Please design the bracket that holds the main contactor on the deck of our overhead vehicle. The contactor lies on its side, its foot against an upright face, and switches the 280 V supply of the drives.

Origin: on the deck's top, in the plane of the contactor's foot, at its middle. The contactor extends toward +y.

- Foot: 94 mm wide, from z 11 to 53, with holes for M4 at x ±40, z 46.
- Body: its underside is at z 10; the terminals are at y 81. Mass 330 g.
- Deck: M4 threads at x ±22, y −14.
- An earth lug on the deck begins at x −51.5.

A fitter tightening the terminals may lean on them with 50 N. The deck is open to ISO class 5 air, and all screws must be reachable from above or from the sides. 300 vehicles a year, one bracket in each.

The fitter's hand loads this bracket far more than the contactor's 3 N. Pushing 50 N down at the terminals bends the upright's root: 50 × 82 / (96 × 2² / 6) = 64 MPa, about a third of what 304 bears before it yields. Sheet of 2 mm is therefore enough.

One bend makes the part. The foot, 22 mm deep, points away from the contactor. Turned the other way, its screw heads would lie under the body with 10 − 2 − 4 = 4 mm left for a key.

The upright is 96 mm wide and 54 mm high, so it backs the contactor's whole foot, and stays clear of the earth lug. All four holes are 4.5 mm for M4, which leaves the fitter some play to square it up.

Stainless sheet is laser cut, bent, tumbled and passivated. It needs no paint that screw heads could chip off into clean air.

The part in CadQuery (millimetres):

```python
"""Contactor bracket. y = 0 is the face that the contactor stands on, z = 0 the deck."""

import cadquery as cq

CLEAR = {2.5: 2.9, 3: 3.4, 4: 4.5, 5: 5.5, 6: 6.6}
DECK_Z, DECK_T = 638, 12
DECK_TOP = DECK_Z + DECK_T
CONTACTOR = (-4, 127, 682)
CONTACTOR_EARS = [(-40, 14), (40, 14)]
CONTACTOR_FEET = [(-22, -14), (22, -14)]

middle = CONTACTOR[2] - DECK_TOP
top = middle + 22

bracket = (
    cq.Workplane("YZ")
    .moveTo(-22, 0)
    .lineTo(-4, 0)
    .tangentArcPoint((0, 4), relative=False)
    .lineTo(0, top)
    .lineTo(-2, top)
    .lineTo(-2, 4)
    .tangentArcPoint((-4, 2), relative=False)
    .lineTo(-22, 2)
    .close()
    .extrude(48, both=True)
)

feet = cq.Workplane("XY").pushPoints(CONTACTOR_FEET).circle(CLEAR[4] / 2).extrude(2)
ears = (
    cq.Workplane("XZ", origin=(0, 0, middle))
    .pushPoints(CONTACTOR_EARS)
    .circle(CLEAR[4] / 2)
    .extrude(2)
)

result = bracket.cut(feet).cut(ears)
```
